This panel is used three times in a toy air car: two lie edge to edge as the deck, their centres 50 mm apart, and a third sits on a mast and carries two motors. One shape must do all three jobs, at 30,000 a year.

From the panel's centre, x across the car and y along it:

- Rails: M3 screws at x ±50, y ±20.
- Mast brackets: M3 at x ±20, on y 20 (deck) or y 0 (top).
- Cell holder: spacers with 3.9 mm spigots at x ±30, y −20.
- Motor ties: 2.5 × 1 mm straps at x ±10, y ±20.

Other kits in the range use 4 mm holes at 10 mm pitch. The tyres' inner faces are 137 mm apart. The mast and all it carries weigh 1.1 N; each motor with its propeller weighs 0.25 N. The whole car must stay under 400 g, so weight counts. Indoor use, handled by children.

Every fixing point falls on a 10 mm grid, so I fill the panel with it: 11 × 5 holes of 4 mm. That covers all three positions and leaves the spare holes for other kits. Half a pitch beyond the outer holes gives 110 × 50 mm, with 3 mm of material at the edge, and two panels then meet with the grid unbroken across the seam.

It is moulded in ABS, 1.5 mm thick, and weighs about 7.6 g. The same panel in 1 mm steel would weigh about 38 g, or 90 g more over three. At 30,000 a year a mould that forms all 55 holes at once is also the sensible way to make them.

The mast loads the deck at x ±20 with 0.55 N each, 30 mm from the rail screws: 16.5 N mm on 11 mm³ across a column of holes, or 1.5 MPa. Running loads are slight; a leaning hand is what would overload it. The corners are rounded to 1.5 mm.

The part in CadQuery (millimetres):

```python
"""Plate."""

import cadquery as cq

PITCH = 10
HOLE = 4  # clears M3
COLUMNS, ROWS = 11, 5  # holes along x and y
PLATE_LENGTH, PLATE_WIDTH = COLUMNS * PITCH, ROWS * PITCH
PLATE_THICK, PLATE_CORNER = 1.5, 1.5

plate = (
    cq.Workplane("XY")
    .rect(PLATE_LENGTH, PLATE_WIDTH)
    .extrude(PLATE_THICK)
    .edges("|Z")
    .fillet(PLATE_CORNER)
    .faces(">Z")
    .workplane(origin=(0, 0, PLATE_THICK))
    .rarray(PITCH, PITCH, COLUMNS, ROWS)
    .hole(HOLE)
)

result = plate
```
